Four of these clamp a motor's aluminium body between its two aluminium end castings, so 20,000 are needed a year.

- From the head's seat to the start of the far thread is 196 mm, all through aluminium.
- The far hole is M6, threaded for 11.7 mm, with a flat floor at 13.4 mm.
- The way there is a clearance hole of 6.6 mm.
- The head sits in a recess 10.5 mm across and is tightened from outside, to 8 N m at 20 °C.
- The motor runs from −20 to 100 °C. The joint must neither come loose cold nor stretch the bolt for good when hot.

Heat sets the strength. Tightening gives 8 / (0.2 × 0.006) = 6.7 kN. At 100 °C the aluminium has outgrown the steel by 11e-6 × 80 × 196 = 0.17 mm, which adds about 4.1 kN. On the thread's 20.1 mm² the total of 10.8 kN is 540 MPa, too near class 8.8's proof stress of 580 MPa, so the bolt is hardened to class 10.9. At −20 °C about 4.6 kN remains.

The bolt is 206 mm long and reaches 10 mm into its thread, 1.7 mm short of the last full turn. The rolled thread is 18 mm long and so begins 8 mm before the hole. A tip left square at the full 6 mm could catch or cross in an aluminium thread that starts 196 mm down, out of sight, so it has a 45° chamfer of 1 mm, down to 4 mm across. In its 6.6 mm hole the bolt can lie 0.3 mm off centre. The tip's end then reaches 2.3 mm from the hole's axis, inside the thread's core of 2.5 mm radius; with a chamfer of 0.7 mm it would reach 2.6 mm and could still catch. That leaves 9 mm of full thread in the hole.

The shank is 5.35 mm, the thread's pitch diameter, so the wire is rolled without turning. It also stretches more easily than a 6 mm shank, which keeps the heat's extra load down. The 10 mm cylindrical head has a 5 mm hexagon socket and fits the recess. Heading and rolling suit the volume.

The model, in CadQuery:

```python
"""Tie bolt. The head of an ISO 4762 M6 on a long shank at the thread's pitch diameter."""

import math

import cadquery as cq

LEAD = 0.5  # chamfer round the top of the head
TIE_D, TIE_HEAD_D, TIE_HEAD_H, TIE_KEY, TIE_KEY_DEPTH = 6, 10, 6, 5, 3.3  # ISO 4762 head
TIE_L, TIE_THREAD, TIE_SHANK_D = 206, 18, 5.35
TIE_LEAD = 1  # chamfer at the tip, which finds the thread's core of 5 even when 0.3 off centre

head, rod, tip = TIE_HEAD_D / 2, TIE_SHANK_D / 2, TIE_THREAD - TIE_L
bolt = (
    cq.Workplane("XZ")
    .moveTo(0, -TIE_L)
    .lineTo(TIE_D / 2 - TIE_LEAD, -TIE_L)
    .lineTo(TIE_D / 2, TIE_LEAD - TIE_L)
    .lineTo(TIE_D / 2, tip)
    .lineTo(rod, tip)
    .lineTo(rod, -0.3)
    .tangentArcPoint((rod + 0.3, 0), relative=False)
    .lineTo(head, 0)
    .lineTo(head, TIE_HEAD_H - LEAD)
    .lineTo(head - LEAD, TIE_HEAD_H)
    .lineTo(0, TIE_HEAD_H)
    .close()
    .revolve(360, (0, 0), (0, 1))
)
socket = (
    cq.Workplane("XY", origin=(0, 0, TIE_HEAD_H))
    .polygon(6, TIE_KEY / math.cos(math.pi / 6))
    .extrude(-TIE_KEY_DEPTH)
)

result = bolt.cut(socket)
```
